Four joints per robot arm, 480 a year, need a pin that carries the end of a levelling rod. The pin is held on one side only, as nothing stands beyond the rod.

Sizes run along the pin from the middle of the rod's bearing. The bearing is 30 x 62 x 25. The rod's eye round it is 36 wide, with a 2 mm thrust washer, 80 across, on either side. The outer washer has to be kept in place, yet the rod must swing freely. A spacer fills the gap between the bearing's inner ring and a cast lug, whose face lies at −25. The lug has a 30 mm bore 14 deep, then an M24 x 1.5 thread; the shortest ends at −69.

The rod normally pulls with about 3 kN, and with up to 60 kN in a crash. The pin is tightened from outside to 200 Nm.

Held at one end, the pin is a short cantilever. From bearing to lug is 25 mm, so a crash bends it with 60 kN × 25 mm = 1.5 kNm. On 30 mm that is 570 MPa, which mild steel won't take; 42CrMo4 will, if it is bought quenched and tempered.

The pin is turned and threaded in one chucking, so thread and bearing seat run true. The 30 mm shank reaches 12 mm into the lug's bore, so the thread isn't bent at its first turn. An undercut lets the threading tool run out, and the pin ends at −66, short of the blind thread's end.

A 38 mm shoulder clamps the bearing's inner ring against the spacer. The flat head, 86 across, covers the outer washer and leaves it 0.2 mm of play, so tightening never brakes the rod. Two 6 mm holes in the head take a face spanner.

The model, in CadQuery:

```python
"""Rod pin."""

import cadquery as cq

EYE_HALF = 18
ROD_BEARING = (30, 62, 25)  # 22206 with seals, greased for life
RING_HALF = ROD_BEARING[2] / 2
THRUST_WASHER = (38.5, 80, 2)  # one on each side keeps the rod from rocking
WASHER_FACE = EYE_HALF + THRUST_WASHER[2] + 0.2
PIN_SHANK = [(24, -41), (21.6, -37), (29.98, RING_HALF), (38, WASHER_FACE)]
START, TOP = -66, 28
HEAD_D = 86
EDGE = 1

(thread_d, thread_end), (neck_d, neck_end), (seat_d, seat_end), (collar_d, collar_end) = PIN_SHANK

# half section, with the outer edges chamfered
profile = [
    (0, START),
    (thread_d / 2 - EDGE, START),
    (thread_d / 2, START + EDGE),
    (thread_d / 2, thread_end - EDGE),
    (thread_d / 2 - EDGE, thread_end),
    (neck_d / 2, thread_end),
    (neck_d / 2, neck_end),
    (seat_d / 2 - EDGE, neck_end),
    (seat_d / 2, neck_end + EDGE),
    (seat_d / 2, seat_end),
    (collar_d / 2 - EDGE, seat_end),
    (collar_d / 2, seat_end + EDGE),
    (collar_d / 2, collar_end),
    (HEAD_D / 2 - EDGE, collar_end),
    (HEAD_D / 2, collar_end + EDGE),
    (HEAD_D / 2, TOP - EDGE),
    (HEAD_D / 2 - EDGE, TOP),
    (0, TOP),
]

result = (
    cq.Workplane("XZ")
    .polyline(profile)
    .close()
    .revolve(360, (0, 0, 0), (0, 1, 0))
    .faces(">Z")
    .workplane(origin=(0, 0, TOP))
    .polarArray(50 / 2, 0, 360, 2)
    .hole(6, 5)  # for a face spanner
)
```
